This is the floor of one feeder module in a sorting station. It stands flat on a bench and carries a shaking feeder, a hopper and a camera tower. A second module stands beside it, left or right, 504 mm away between centres.

Datum: front edge x = 0, centre line y = 0.
- Hopper cabinet: 400 wide, rear face at x = 950.
- Two columns with M10 threads in their ends at (495, ±175); their feet have M6 threads at (467, ±175 ±13).
- Arm pedestal: M10 bolts at x = 131 and 301, 168 from the centre line, on the side facing the other module.
- Feeder: M6 at (11, ±102), (494, ±102).
- Hopper shaker: M6 at (600, ±49), (790, ±49).
- Hopper sheet: M5 at (531, ±100), (570, ±183), (740, ±183), (860, ±183).
- Box shelf, on the outer side: M4 at x = 107.5 and 397.5, y = 189.5.
- Bench: bolts through 14 mm holes at (30, ±164), (905, ±140); a key at the front edge, on the centre line, needs a notch 25 deep and 30 wide.
- Load: about 135 kg, with shaking at 10 to 40 Hz.
- Mass: 65 kg at most.
- 200 a year.

The plate must be flat, heavy and full of threads, so it is S235 steel, 19.05 mm thick. At 950 × 400 mm that is 0.95 × 0.40 × 0.01905 × 7850 = 57 kg, which gives the shakers a heavy floor within the limit. An M10 hole has nearly two diameters of thread.

Plasma cuts the blank. The holes are drilled and tapped in a jig, and the rough edge is then milled to size.

The pedestal and shelf are needed on one side only, but their holes are repeated on both. One pattern then serves left and right modules.

The columns and their feet are screwed on from below. Those holes are countersunk, so no head keeps the plate off the bench. Four 14 mm holes near the corners take the bench bolts. The front edge has a notch 25 deep and 30 wide.

CAD program (CadQuery, mm):

```python
"""Base plate."""

import cadquery as cq

BOTH = (-1, 1)
PLATE_19 = 19.05
CLEAR = {3: 3.4, 4: 4.5, 5: 5.5, 6: 6.6, 8: 9, 10: 11}
SUNK_HEAD = 2.24  # ISO 10642 head, in diameters


def corners(dx, dy, x=0, y=0):
    return [(x + i * dx / 2, y + k * dy / 2) for i in BOTH for k in BOTH]


MODULE_Y = 252
MODULE_LENGTH = 950
MODULE_HALF = 200
PLATE_TOP = PLATE_19
BENCH_HOLES, BENCH_HOLE_D, KEY_NOTCH = [(x, k * y) for x, y in ((30, 164), (905, 140)) for k in BOTH], 14, (25, 30)
BAR_X = (131, 301)
BAR_BOLT_Y = 84
FEEDER_LENGTH = 505
FEEDER_X = FEEDER_LENGTH / 2
FEEDER_BOLTS = [(11, k * 102) for k in BOTH]
SHELF_SCREWS = [(FEEDER_X + k * 145, 189.5) for k in BOTH]
COLUMN_X = 495
COLUMN_Y = 175
FOOT_BLOCK_SCREWS = [(-28, k * 13) for k in BOTH]
COLUMNS = [(COLUMN_X, k * COLUMN_Y) for k in BOTH]
SILL_SCREWS, BULKHEAD_SCREWS = [(x, 183) for x in (570, 740, 860)], [(531, k * 100) for k in BOTH]
MASS_FEET = corners(190, 98, 695)


def both_sides(points):
    return [(x, k * y) for x, y in points for k in BOTH]


def both_ends(points):
    return points + [(FEEDER_LENGTH - x, y) for x, y in points]


def make_base_plate():
    length, width = KEY_NOTCH
    notch = (
        cq.Workplane("XY", origin=(-20, 0, 0))
        .box(length + 20, width, PLATE_TOP, centered=(False, True, False))
        .edges("|Z")
        .fillet(10)
    )
    return (
        cq.Workplane("XY")
        .box(MODULE_LENGTH, 2 * MODULE_HALF, PLATE_TOP, centered=(False, True, False))
        .edges("|Z")
        .fillet(3)
        .cut(notch)
        # every hole is drilled from the underside, where the countersinks are
        .faces("<Z")
        .workplane(origin=(0, 0, 0))
        .pushPoints(BENCH_HOLES)
        .hole(BENCH_HOLE_D)
        .pushPoints(COLUMNS)
        .cskHole(CLEAR[10], SUNK_HEAD * 10, 90)
        .pushPoints([(cx + x, cy + y) for cx, cy in COLUMNS for x, y in FOOT_BLOCK_SCREWS])
        .cskHole(CLEAR[6], SUNK_HEAD * 6, 90)
        .pushPoints(both_sides(SHELF_SCREWS))
        .hole(4)
        .pushPoints(both_sides(SILL_SCREWS) + BULKHEAD_SCREWS)
        .hole(5)
        .pushPoints(MASS_FEET + both_ends(FEEDER_BOLTS))
        .hole(6)
        .pushPoints(both_sides([(x, MODULE_Y - BAR_BOLT_Y) for x in BAR_X]))
        .hole(10)
    )


result = make_base_plate()
```
